Below a delivery robot's doorway, a black panel closes the front and hides the lowered door. Datum: robot's vertical axis at the floor; y rearward.

- Two upright rails: M3 threads in their front faces, at x = ±164.5, y = -96, heights 400 and 570. A fin on each reaches out to x = ±157, forward to y = -117.
- The door's skin, radius 196, slides down behind the panel. Shut, its lower edge is at height 596.
- White body covers, with a bore of 202.6 radius, frame the panel. They leave it in view from about 384 up to the sill at 600, and hide what lies beyond x = ±150.
- A depth camera behind it looks forward and 35 degrees down, crossing the panel near height 450; it uses infrared.
- No visible screws, and no painting.
- Guests' shoes and luggage will touch it.
- Quantity: 3,000 a year.

The panel must look black yet let the camera's infrared through, which a tinted polycarbonate does. It is injection moulded in a polished tool, so the gloss comes from the mould.

Door and covers leave a narrow ring: 196 inside, 202.6 outside. A wall from 199 to 202 fills it, with 3 to the moving door and 0.6 to the covers. Polycarbonate's toughness suits a thin wall that luggage touches.

It spans 59 degrees to each side. The mould opens forward, and even at the ends the wall still slopes 31 degrees to the draw, so the curve needs no added draft.

The panel runs from height 370 to 600. Its lower 14 hide behind the covers, and its top overlaps the shut door by 4.

Four screw wells reach back to the rails at x = ±164.5, where the white covers hide them. Each is bored 7 for an M3 head, has a 3 mm floor, and passes about 1.4 outside the rail's fin.

The part in build123d (millimetres):

```python
"""Lower panel. Of black polycarbonate that passes infrared: the depth camera looks through it."""

import math
from build123d import *

UP = (Align.CENTER, Align.CENTER, Align.MIN)
SIDES = (-1, 1)
FAR = 1200


def tan(degrees):
    return math.tan(math.radians(degrees))


def polar(r, degrees, centre=(0, 0)):
    return centre[0] + r * math.cos(math.radians(degrees)), centre[1] + r * math.sin(math.radians(degrees))


def at(point, up=(0, 0, 1), x=None):
    """The place at a point whose z axis is up."""
    return Location(Plane(point, x_dir=x or ((0, 1, 0) if abs(up[0]) > 0.9 else (1, 0, 0)), z_dir=up))


WALL = 3
CORE_R = 202
SILL_Z, PANEL_Z0, PANEL_HALF_ANGLE = 600, 370, 59
TRACK_Y = -76
TRACK_W = 40
PANEL_SCREW_X, PANEL_SCREW_Z = 164.5, (400, 570)


def turned(*points):
    """A round body about z from (radius, z) points."""
    with BuildPart() as body:
        with BuildSketch(Plane.XZ):
            Polygon(*points, align=None)
        revolve(axis=Axis.Z)
    return body.part


def cut(tool, places):
    """Takes a tool out of the open part at each place."""
    add([place * tool for place in places], mode=Mode.SUBTRACT)


def pin(d, length, draft=0):
    """A round pin from z = 0 down; with draft it grows as it goes."""
    return turned((0, 0), (0, -length), (d / 2 + length * tan(draft), -length), (d / 2, 0))


def front_sector(half_angle):
    with BuildPart() as sector:
        with BuildSketch():
            Polygon((0, 0), polar(FAR, -90 - half_angle), polar(FAR, -90 + half_angle), align=None)
        extrude(amount=FAR)
    return sector.part


PANEL_BOSSES = [at((s * PANEL_SCREW_X, TRACK_Y - TRACK_W / 2, z), (0, 1, 0)) for s in SIDES for z in PANEL_SCREW_Z]

with BuildPart() as panel:
    with BuildSketch(Plane.XY.offset(PANEL_Z0)):
        Circle(CORE_R + WALL)
        Circle(CORE_R - WALL, mode=Mode.SUBTRACT)
    extrude(amount=SILL_Z - PANEL_Z0)
    add(front_sector(PANEL_HALF_ANGLE), mode=Mode.INTERSECT)
    add([place * pin(11.5, 40, 1) for place in PANEL_BOSSES])  # screw wells behind the white covers
    Cylinder(CORE_R, FAR, align=UP, mode=Mode.INTERSECT)
    cut(pin(7, 40, 1), [place * Pos(0, 0, -WALL) for place in PANEL_BOSSES])
    cut(pin(4, 2 * WALL), PANEL_BOSSES)

result = panel.part
```
